- Fixed body of a motor-driven slide, 125 mm stroke; 1,000 a year, dry indoor use.
- Datum: screw axis and front face; y rearward, z up.
- Machine plate at z -22: M4 in two rows 26 apart, 75 pitch, centred y 110; 4 mm dowels at x 13, y 50 and 170.
- Or held by mounting clamps instead, in a groove along each side: z -14, mouth 4.2, 5.8 high inside, 3.6 deep.
- Front cover: 37 mm flange, 3.5 deep, then M35 x 1.5 to y 14.
- Rear cap at y 220: spigot 33.55 x 18, four M3 on 24 x 34, 3 mm dowel at x 16, z 13.
- An acetal ring, 33.54 mm, slides inside from y 34 to 172.
- Guide plate 31.2 x 107, underside z 23.5, centred y 54.5; rib below 17 x 3.5; six M3 at x ±12.5, y 4, 57, 105. Eight 5.5 mm screw heads, 3 high, below it at x ±12.5, y 18, 38, 71, 91. One edge reaches x 17.3 above z 24.7.
- Table passes at z 27.
- 4 mm round switches along both sides.
- Grease must reach the bore.
- Guide moment 24 N m; thrust 0.5 kN at stall. Width limit 45.

The section is constant over 220 mm and needs switch grooves along both sides, so I extrude it in 6063-T6; a thousand a year carries the die. It is 40 mm wide and 48 mm high. The bore is extruded at 32.6 mm, then bored and sized to 33.6 mm, which gives the sliding ring 0.06 mm of play and also seats the rear spigot. An arch between the feet and a trough on top reach to a 2.7 mm wall round the bore and save metal.

The guide plate's seat is milled in steps. Its groove is 17.08 mm wide, so the rib can be pushed against one flank, which sets the guide parallel to the bore. Pockets of 5.9 mm take the screw heads. The feet have 0.3 mm of stock, faced off for a flat base. Two 2 mm grease ways enter from one side, tapped M5 at the mouth for plugs. The piece is anodised, with seats and threads masked.

The model, in CadQuery:

```python
"""Housing. Origin: on the axis, in the front face.

HOUSING_Y, POCKET_Y, SIDE_SCREW_Y, CARRIER_Y and SEAT_END_Y count from the front of the retracted slide,
20 mm ahead of this face; HOUSING_Y is taken off where they are used."""

import math
import cadquery as cq

AXIS_HEIGHT = 22
EDGE = 0.5
BREAK = 0.3
M3 = (3, 0.5)
M4 = (4, 0.7)
M5 = (5, 0.8)
M35 = (35, 1.5)
M3_TAP_DEPTH, M3_DRILL_DEPTH = 7, 8.5
REAM_STOCK, REAM_RUN_OUT = 0.2, 0.5
DRILL_POINT = 140
LOCATING_DEPTH = 6
HOUSING_Y, HOUSING_L, HOUSING_W, HOUSING_H = 20, 220, 40, 48
HOUSING_TOP_Z = HOUSING_H - AXIS_HEIGHT
HOUSING_R = 0.6
BORE_D = 33.6  # H8, bored and then sized from end to end: the wear ring's track, the rear cap's seat and the core of the cover's thread
FOOT_STOCK = 0.3  # the profile before its feet are faced
SWITCH_Z, SWITCH_D, SWITCH_INSET, SWITCH_MOUTH = 21.5, 4.1, 1.7, 3.2  # C-slot for 4 mm round magnetic switches
CLAMP_Z, CLAMP_H, CLAMP_DEPTH, CLAMP_MOUTH, CLAMP_LIP, CLAMP_R = -14, 5.8, 3.6, 4.2, 0.6, 1.4  # groove for the mounting clamps
LIP_R = 0.3
DECK_W, DECK_Z, TROUGH_W = 31, 23.8, 16  # as extruded; the guide carrier's seat is milled into them
POCKET_W, POCKET_PITCH, POCKET_Y, POCKET_L, POCKET_Z = 7.5, 22.5, 181, 96, 17  # lighten the deck behind the guide
ARCH_W, WALL_D = 19, 39  # the relief between the two feet, and the trough, reach to an even wall round the bore
FOOT_ROWS, FOOT_THREAD_PITCH, FOOT_TAP_DEPTH, FOOT_DRILL_DEPTH = 26, 75, 6.5, 7.6  # six M4 to bolt it down
FOOT_PIN_D, FOOT_PIN_PITCH = 4, 120  # H7, for two ISO 8734 dowel pins that locate it and take the thrust
SIDE_SCREW_Y = 56
SIDE_SCREW_PITCH = 31.5
SIDE_SCREW_Z = 15
SIDE_TAP_DEPTH, SIDE_DRILL_DEPTH = 6.2, 7.4
GREASE_WAY_D, GREASE_WAY_L = 2, 18  # the side screws plug these ways into the bore, ahead of and behind the sliding ring at its foremost place
COVER_TAP_DEPTH = 16.5
CAP_SCREW_PITCH = (24, 34)
DOWEL_D, DOWEL_L, DOWEL_PRESS, DOWEL_AT = 3, 8, 0.01, (16, 13)
BLOCK_W = 32
BLOCK_SCREW_PITCH = (25, 20)
BLOCK_Z, BLOCK_PITCH = 26.5, 53
CARRIER_Y, CARRIER_W, CARRIER_L, CARRIER_T, CARRIER_PLAY = 74.5, 31.2, 107, 3, 0.2
CARRIER_SEAT_Z = BLOCK_Z - CARRIER_T
CARRIER_SCREW_AT, CARRIER_TAP_DEPTH, CARRIER_DRILL_DEPTH = 24, 6, 7  # from a block's middle: ahead of, between and behind the blocks
SHOULDER_W = 1.3
SHOULDER_FOOT = 1.8
SHOULDER_X = BLOCK_W / 2 + SHOULDER_W
RIB_W, RIB_H, RIB_PLAY = 17, 3.5, 0.08  # the rib lies against its groove's flank at +x; the play is on the other side
SEAT_R, HEAD_POCKET_D, HEAD_POCKET_DEPTH = 3, 5.9, 3.4  # a block screw's head has as much room as its shank
SEAT_END_Y = CARRIER_Y + CARRIER_L / 2 + SEAT_R
SEAT_STEPS = [  # left flank, right flank and floor: room for the shoulder's foot, the seat, the groove for the rib
    (-CARRIER_W / 2 - CARRIER_PLAY, SHOULDER_X + CARRIER_PLAY, BLOCK_Z - SHOULDER_FOOT - CARRIER_PLAY),
    (-CARRIER_W / 2 - CARRIER_PLAY, CARRIER_W / 2 + CARRIER_PLAY, CARRIER_SEAT_Z),
    (-RIB_W / 2 - RIB_PLAY, RIB_W / 2, CARRIER_SEAT_Z - RIB_H - CARRIER_PLAY)]
COVER_D = 37
COVER_FLANGE = 3.5


def grid(pitch, centre=(0, 0)):
    """The four corners of a hole pattern."""
    return [(centre[0] + i * pitch[0] / 2, centre[1] + j * pitch[1] / 2) for i, j in ((-1, -1), (1, -1), (1, 1), (-1, 1))]


def pair(pitch, centre=0):
    return [centre - pitch / 2, centre + pitch / 2]


def core(thread):
    """Tap drill of a thread."""
    return round(thread[0] - thread[1], 2)


BLOCK_YS = pair(BLOCK_PITCH)  # these three from the carrier's middle
BLOCK_SCREWS = [p for y in BLOCK_YS for p in grid(BLOCK_SCREW_PITCH, (0, y))]
CARRIER_SCREWS = [(x, y) for y in (BLOCK_YS[0] - CARRIER_SCREW_AT, *pair(2 * CARRIER_SCREW_AT, BLOCK_YS[1])) for x in pair(BLOCK_SCREW_PITCH[0])]
FOOT_THREADS = [(x, k * FOOT_THREAD_PITCH) for k in (-1, 0, 1) for x in pair(FOOT_ROWS)]  # these two from the housing's middle
FOOT_PINS = [(FOOT_ROWS / 2, y) for y in pair(FOOT_PIN_PITCH)]
SIDE_SCREW_YS = pair(SIDE_SCREW_PITCH, SIDE_SCREW_Y)
CAP_SCREWS = grid(CAP_SCREW_PITCH)


def blind_hole(d, depth, mouth_d=0, mouth_depth=0, point=DRILL_POINT, lead_in=0):
    """A drilled hole from z = 0 down, with its point; its mouth may be tapped or reamed to mouth_d."""
    mouth = [(mouth_d, -lead_in), (mouth_d, -mouth_depth), (d, -mouth_depth)] if mouth_d else [(d, 0)]
    if lead_in:
        mouth = [(mouth_d + 2 * lead_in, 0), *mouth]
    corners = [(0, 0), *mouth, (d, -depth), (0, -depth - d / 2 / math.tan(math.radians(point / 2)))]
    return (
        cq.Workplane("XZ")
        .polyline([(diameter / 2, z) for diameter, z in corners])
        .close()
        .revolve(360, (0, 0, 0), (0, 1, 0))
    )


def tapped_m3():
    return blind_hole(core(M3), M3_DRILL_DEPTH, M3[0], M3_TAP_DEPTH)


def reamed_hole(d, depth, lead_in=0):
    return blind_hole(round(d, 1) - REAM_STOCK, depth + REAM_RUN_OUT, d, depth, lead_in=lead_in)


def holes_at(plane, points, hole):
    """Copies of a hole at points of a plane, going down from it."""
    return cq.Workplane(plane).pushPoints(points).eachpoint(lambda loc: hole.val().moved(loc), True)


def rounded_bar(width, height, radius, centre):
    """A bar as long as the housing, with rounded long edges; centre is its x and z."""
    return (
        cq.Workplane("XZ")
        .center(*centre)
        .rect(width, height)
        .extrude(-HOUSING_L)
        .edges("|Y")
        .fillet(radius)
    )


def extruded_housing():
    """The extruded section, about the bore."""
    side = HOUSING_W / 2
    body = rounded_bar(HOUSING_W, HOUSING_H + FOOT_STOCK, HOUSING_R, (0, HOUSING_TOP_Z - (HOUSING_H + FOOT_STOCK) / 2))
    for way in (-1, 1):
        body = (
            body
            .cut(cq.Workplane("XZ").center(way * (side - SWITCH_INSET), SWITCH_Z).circle(SWITCH_D / 2).extrude(-HOUSING_L))
            .cut(cq.Workplane("XZ").center(way * side, SWITCH_Z).rect(2 * SWITCH_INSET, SWITCH_MOUTH).extrude(-HOUSING_L))
            .cut(rounded_bar(CLAMP_DEPTH - CLAMP_LIP, CLAMP_H, CLAMP_R, (way * (side - (CLAMP_DEPTH + CLAMP_LIP) / 2), CLAMP_Z)))
            .cut(cq.Workplane("XZ").center(way * side, CLAMP_Z).rect(CLAMP_DEPTH, CLAMP_MOUTH).extrude(-HOUSING_L))
        )
    body = (
        body.edges("|Y")
        .filter(lambda e: abs(e.Center().x) > side - 0.01 and HOUSING_R + 1 - AXIS_HEIGHT < e.Center().z < DECK_Z)
        .fillet(LIP_R)
    )
    body = body.cut(rounded_bar(DECK_W, 2 * (HOUSING_TOP_Z - DECK_Z), EDGE, (0, HOUSING_TOP_Z)))
    wall = cq.Workplane("XZ").circle(WALL_D / 2).extrude(-HOUSING_L)
    for width, z in ((TROUGH_W, HOUSING_H / 2), (ARCH_W, -HOUSING_H / 2)):
        relief = (
            cq.Workplane("XZ")
            .center(0, z)
            .rect(width, HOUSING_H)
            .extrude(-HOUSING_L)
            .cut(wall)
            .edges("|Y")
            .fillet(EDGE)
        )
        body = body.cut(relief)
    return body


middle = CARRIER_Y - HOUSING_Y
housing = extruded_housing()

# The feet, with their threads and dowel holes
feet = cq.Plane((0, HOUSING_L / 2, -AXIS_HEIGHT), (1, 0, 0), (0, 0, -1))
housing = (
    housing
    .cut(cq.Workplane(feet).rect(2 * HOUSING_W, 2 * HOUSING_L).extrude(2 * FOOT_STOCK))
    .cut(holes_at(feet, FOOT_THREADS, blind_hole(core(M4), FOOT_DRILL_DEPTH, M4[0], FOOT_TAP_DEPTH)))
    .cut(holes_at(feet, FOOT_PINS, reamed_hole(FOOT_PIN_D, LOCATING_DEPTH, BREAK)))
)

# The bore, with the seat and thread of the front cover and the lead-in of the rear cap
bore = (
    cq.Workplane("XY")
    .polyline([
        (0, 0),
        (COVER_D / 2 + BREAK, 0),
        (COVER_D / 2, BREAK),
        (COVER_D / 2, COVER_FLANGE),
        (M35[0] / 2, COVER_FLANGE),
        (M35[0] / 2, COVER_TAP_DEPTH),
        (BORE_D / 2, COVER_TAP_DEPTH),
        (BORE_D / 2, HOUSING_L - EDGE),
        (BORE_D / 2 + EDGE, HOUSING_L),
        (0, HOUSING_L),
    ])
    .close()
    .revolve(360, (0, 0, 0), (0, 1, 0))
)
housing = housing.cut(bore)

# Screws and dowel of the rear cap
rear = cq.Plane((0, HOUSING_L, 0), (1, 0, 0), (0, 1, 0))  # its x and y are the product's x and -z
housing = (
    housing
    .cut(holes_at(rear, CAP_SCREWS, tapped_m3()))
    .cut(holes_at(rear, [(DOWEL_AT[0], -DOWEL_AT[1])], reamed_hole(DOWEL_D - DOWEL_PRESS, DOWEL_L / 2, BREAK)))
)

# Seat of the guide carrier, open to the front, with room for the heads of the block screws
for left, right, z in SEAT_STEPS:
    step = (
        cq.Workplane("XY", origin=((left + right) / 2, 0, z))
        .rect(right - left, 2 * (SEAT_END_Y - HOUSING_Y))
        .extrude(HOUSING_TOP_Z - z)
        .edges("|Z")
        .fillet(SEAT_R)
    )
    housing = housing.cut(step)
seat = cq.Plane((0, middle, CARRIER_SEAT_Z), (1, 0, 0), (0, 0, 1))
housing = (
    housing
    .cut(cq.Workplane(seat).pushPoints(BLOCK_SCREWS).circle(HEAD_POCKET_D / 2).extrude(-HEAD_POCKET_DEPTH))
    .cut(holes_at(seat, CARRIER_SCREWS, blind_hole(core(M3), CARRIER_DRILL_DEPTH, M3[0], CARRIER_TAP_DEPTH)))
)

# Pockets behind it
pockets = (
    cq.Workplane("XY", origin=(0, 0, POCKET_Z))
    .pushPoints([(x, POCKET_Y - HOUSING_Y) for x in pair(POCKET_PITCH)])
    .slot2D(POCKET_L, POCKET_W, 90)
    .extrude(HOUSING_TOP_Z - POCKET_Z)
)
housing = housing.cut(pockets)

# Grease ways, tapped for the side screws
flank = cq.Plane((-HOUSING_W / 2, 0, SIDE_SCREW_Z), (0, 1, 0), (-1, 0, 0))
side_screws = [(y - HOUSING_Y, 0) for y in SIDE_SCREW_YS]
housing = (
    housing
    .cut(holes_at(flank, side_screws, blind_hole(core(M5), SIDE_DRILL_DEPTH, M5[0], SIDE_TAP_DEPTH)))
    .cut(cq.Workplane(flank).pushPoints(side_screws).circle(GREASE_WAY_D / 2).extrude(-GREASE_WAY_L))
)

result = housing
```
